The rotating nut of a ball screw lifts a robot's tool, and a belt pulley has to be fixed under it. The nut's lower face, the datum, is 40 mm across, with a 20 mm pilot recess 2 mm deep and six M4 threads, 11 mm deep, on a 25 mm circle; the 16 mm screw passes through the middle. A 28-tooth motor pulley with two flanges drives it 1.5 times slower through a 3GT belt 9 mm wide, whose middle lies 5.75 mm below the datum. Expect 1.4 N·m at peak and 3,700 rpm, and plan for 1,200 pieces a year.

The ratio sets 42 teeth, 39 mm across. It is turned from 6061 toothed bar, so bore, pilot and teeth run true to each other, which counts at 3,700 rpm.

A spigot 1.5 mm high centres it in the nut's recess without bottoming. It is 0.04 mm under size. The seat is a 33 mm hub standing 0.5 mm above the teeth, so the cut tooth ends never bear on the nut. The toothed face is 10.5 mm wide for the 9 mm belt.

The 17 mm bore clears the screw by 0.5 mm all round. Six plain 4.5 mm holes take M4 screws from below, with 3.7 mm of metal between hole and tooth root. At 1.4 N·m the belt pulls with only 1.4 / 0.020 = 70 N. The pulley has no flanges of its own, so the motor's pulley has to guide the belt.

CAD program (CadQuery, mm):

```python
"""Lift pulley, drawn upside down: the nut's lower face is z = 0, and the teeth lie on its +z side."""

from math import hypot, pi
import cadquery as cq

CLEAR = {3: 3.4, 4: 4.5, 5: 5.5, 6: 6.6, 8: 9}
EDGE = 0.3
FIT = 0.04  # off every spigot
NUT_PROUD = 7
SCREW_CIRCLE = 25
PULLEY_BORE = 17
PULLEY_PILOT = 20
PULLEY_SPIGOT = 1.5
BELT_PITCH = 3
CORD_LINE = 0.38
GROOVE_DEEP, GROOVE_R, GROOVE_ENTRY_R = 1.17, 0.92, 0.3
LIFT_TEETH = 42
LIFT_BELT_Z = 241
FACE_W = 10.5
DECK_Z = 253
DECK_T = 8
DECK_SEAT = 2
DECK_TOP = DECK_Z + DECK_T
SCREW_FACE = DECK_TOP - DECK_SEAT - NUT_PROUD
LIFT_HUB_D = 33


def pitch_r(teeth):
    return teeth * BELT_PITCH / (2 * pi)


def tip_r(teeth):
    return pitch_r(teeth) - CORD_LINE


def toothed(teeth, z, width):
    """Toothed rim of a 3GT pulley, with a groove on +x: a round root, and a radius into each tip."""
    r = tip_r(teeth)
    return (
        cq.Workplane("XY", origin=(0, 0, z))
        .circle(r)
        .extrude(width)
        .faces(">Z")
        .workplane()
        .polarArray(r - GROOVE_DEEP + GROOVE_R, 0, 360, teeth)
        .circle(GROOVE_R)
        .cutThruAll()
        .edges("|Z")
        .filter(lambda e: hypot(e.Center().x, e.Center().y) > r - 0.01)
        .fillet(GROOVE_ENTRY_R)
    )


def nut_pulley_hub(hub_d, hub_l):
    """Hub and spigot that seat on a nut's face at z = 0."""
    pilot = (PULLEY_PILOT - FIT) / 2
    return [(0, -PULLEY_SPIGOT), (pilot - EDGE, -PULLEY_SPIGOT), (pilot, EDGE - PULLEY_SPIGOT), (pilot, 0), (hub_d / 2, 0), (hub_d / 2, hub_l), (0, hub_l)]


LIFT_HUB = SCREW_FACE - LIFT_BELT_Z - FACE_W

hub = (
    cq.Workplane("XZ")
    .polyline(nut_pulley_hub(LIFT_HUB_D, LIFT_HUB))
    .close()
    .revolve(360, (0, 0, 0), (0, 1, 0))
)

pulley = (
    toothed(LIFT_TEETH, LIFT_HUB, FACE_W)
    .union(hub)
    .faces(">Z")
    .workplane(origin=(0, 0, 0))
    .hole(PULLEY_BORE)
    .faces(">Z")
    .workplane(origin=(0, 0, 0))
    .polarArray(SCREW_CIRCLE / 2, 0, 360, 6)
    .hole(CLEAR[4])
)

result = pulley
```
